- Root fitting of a removable tail panel. One design serves both tailplane halves and the fin: 6,000 a year.
- Datum: nose of the tailplane's root section, on its middle plane. Sizes run aft.
- Tailplane root: a symmetrical section 119 long and about 23 thick, with a carbon tube of 8 outside diameter at 94. The fin's root is longer, with the same tube.
- Facing it, 3 from the panel, is a fuselage fitting with a slot 5 long and 4.2 high at 13, to set the panel's angle. Its latch window, 4.6 × 8.8, starts at 28.3. The catch edge is at 28, 24 inboard of the fitting's face.
- A servo plug of 8 × 2.6 on its lead passes at 52.
- The tube is glued into the panel and this fitting. With it the panel slides on over a 5.9 carbon joiner that stands out of the fuselage. A finger inside the fuselage frees it.
- Load: 11 N of air load on the panel, about 6 N at the angle slot.
- Cold mornings, dust, daily use.

Latch, angle stop and tube seat have to agree with each other, so I mould them as one piece. PA6 suits a hook that is bent every day.

A 3 thick rib fills the gap and follows the tailplane's section. The tube sits in an 8.1 hole. A tapered pin, 4 in diameter and 9 long, drops into the slot 81 ahead of it. That distance keeps the angle steady, and the slot's extra length forgives small errors along the chord.

The hook arm is 3 × 8, with a 1 mm barb 24.4 from the rib. Entering the window bends it 1.3, a strain of 1.5 × 3 × 1.3 / 24.4² = 1%, which nylon bears repeatedly. The arm runs on to 10 mm past the barb's catching face, as a tab for the finger.

A window through the rib ahead of the arm lets a blade of the mould form the barb, so no slide is needed. The lead's way is 12 × 8, so the plug passes easily.

The model, in FreeCAD:

```python
"""Tail rib."""

import math

import FreeCAD as App
import Part
from FreeCAD import Vector

FINE_DRAFT = 0.8  # nylon fittings
EDGE = 3.2  # trailing edges: the thinnest foam that fills
BOND = 0.1  # play of a glued seat
FITTING = 3  # root ribs, root plates and tail seats
SIDES = (1, -1)  # right, left
HOOK, HOOK_TAB, HOOK_PLAY = (3, 8), 10, 0.4
TAILPLANE_ROWS = [(0, 0, 165, 11), (115, 21, 160, 10.5), (230, 42, 155, 8.5), (262, 51, 154, 7), (277, 64, 153, 5), (282, 78, 153, 3)]
TAIL_SPAR_X = 94
TAIL_TUBE_D = 8
TAIL_HOOK_X = 28
TAIL_HOOK = 24
TAIL_BARB = 1
TAIL_PLUG_X = 52
TAIL_PIN_X, TAIL_PIN_D, TAIL_PIN = 13, 4, 9  # sets the panel's incidence
LEAD_WAY = (12, 8)
HINGE_GAP = 1
ELEVATOR = ((120, 140, -1.5), 50, (-115, -40, 40, 115))
INBOARD = Vector(0, -1, 0)


def slope(angle):
    return math.tan(math.radians(angle))


def foil_side(y, nose, tail, height, stop):
    """One side of a NACA four-digit section, from the nose to x = stop."""
    def point(k):
        u = (k / 10) ** 2 * (stop - nose) / (tail - nose)
        full = 2.969 * math.sqrt(u) - 1.26 * u - 3.516 * u ** 2 + 2.843 * u ** 3 - 1.036 * u ** 4
        return Vector(nose + u * (tail - nose), y, height * full + math.copysign(EDGE / 2, height) * u)
    ways = [(point(k + 0.001) - point(k)) * 1000 for k in (0, 10)]
    curve = Part.BSplineCurve()
    curve.interpolate(Points=[point(k) for k in range(11)], Parameters=[float(k) for k in range(11)],
                      InitialTangent=ways[0], FinalTangent=ways[1])
    return curve


def tail_section(y, nose, tail, half, stop):
    upper, lower = (foil_side(y, nose, tail, side * half, stop) for side in SIDES)
    end = Part.LineSegment(upper.EndPoint, lower.EndPoint)
    return Part.Face(Part.Wire([upper.toShape(), end.toShape(), lower.toShape()]))


def prism(points, way):
    return Part.Face(Part.makePolygon(points + points[:1])).extrude(way)


def drafted(x, z, y, outline, flanks):
    """A body with an outline in (depth, x), between flanks given as (depth, half width). Depth runs inboard from y."""
    room = 50  # beyond the body on each side
    plan = prism([Vector(px, y - depth, z - room) for depth, px in outline], Vector(0, 0, 2 * room))
    (start, wide), (stop, narrow) = flanks
    front = prism([Vector(x - room, y - start, z - wide), Vector(x - room, y - start, z + wide),
                   Vector(x - room, y - stop, z + narrow), Vector(x - room, y - stop, z - narrow)],
                  Vector(2 * room, 0, 0))
    return plan.common(front)


def hook(x, z, y, reach, barb):
    """A latch arm that stands inboard from the face at y. Its barb catches an edge at x, reach further in; a finger presses the tab aft."""
    thick, wide = HOOK
    lean, catch = slope(FINE_DRAFT), reach + HOOK_PLAY
    front, back = x + BOND, x + BOND + catch * lean + thick
    end = catch + HOOK_TAB
    outline = [(0, front + catch * lean), (catch, front),
               (catch, x - barb), (catch + 1, x - barb + 0.05), (catch + 4, front + 0.2), (end, front + 0.6),
               (end, back - end * lean), (0, back)]
    return drafted(x, z, y, outline, [(0, wide / 2), (end, wide / 2 - end * lean)])


def hook_window(x, z, y, reach):
    """The room under a hook's barb, out through its rib: it spares the mould a slide."""
    lean, catch = slope(FINE_DRAFT), reach + HOOK_PLAY
    more = (catch + FITTING) * lean
    aft = x + BOND
    outline = [(-FITTING, aft - 4 - more), (-FITTING, aft + more), (catch, aft), (catch, aft - 4)]
    return drafted(x, z, y, outline, [(-FITTING, HOOK[1] / 2 + more), (catch, HOOK[1] / 2)])


def fitting_section(y):
    return tail_section(y, *TAILPLANE_ROWS[0][1:], ELEVATOR[0][0] - HINGE_GAP)


latch = (TAIL_HOOK_X, 0, -FITTING, TAIL_HOOK)
rib = fitting_section(0).extrude(INBOARD * FITTING)

bore = Part.makeCylinder((TAIL_TUBE_D + BOND) / 2, FITTING, Vector(TAIL_SPAR_X, 0, 0), INBOARD)
lead_way = Part.makeBox(LEAD_WAY[0], FITTING, LEAD_WAY[1],
                        Vector(TAIL_PLUG_X - LEAD_WAY[0] / 2, -FITTING, -LEAD_WAY[1] / 2))
lead_way = lead_way.makeFillet(2, [e for e in lead_way.Edges if e.BoundBox.YLength > FITTING / 2])
rib = rib.cut(bore).cut(lead_way)

root, tip = TAIL_PIN_D / 2, TAIL_PIN_D / 2 - TAIL_PIN * slope(FINE_DRAFT)
pin = Part.makeCone(root, tip, TAIL_PIN - 2, Vector(TAIL_PIN_X, -FITTING, 0), INBOARD)
pin_tip = Part.makeCone(tip, tip - 1, 2, Vector(TAIL_PIN_X, 2 - FITTING - TAIL_PIN, 0), INBOARD)
rib = rib.fuse(pin.fuse(pin_tip))

rib = rib.cut(hook_window(*latch))
rib = rib.fuse(hook(*latch, TAIL_BARB)).removeSplitter()

result = rib
Part.show(result)
```
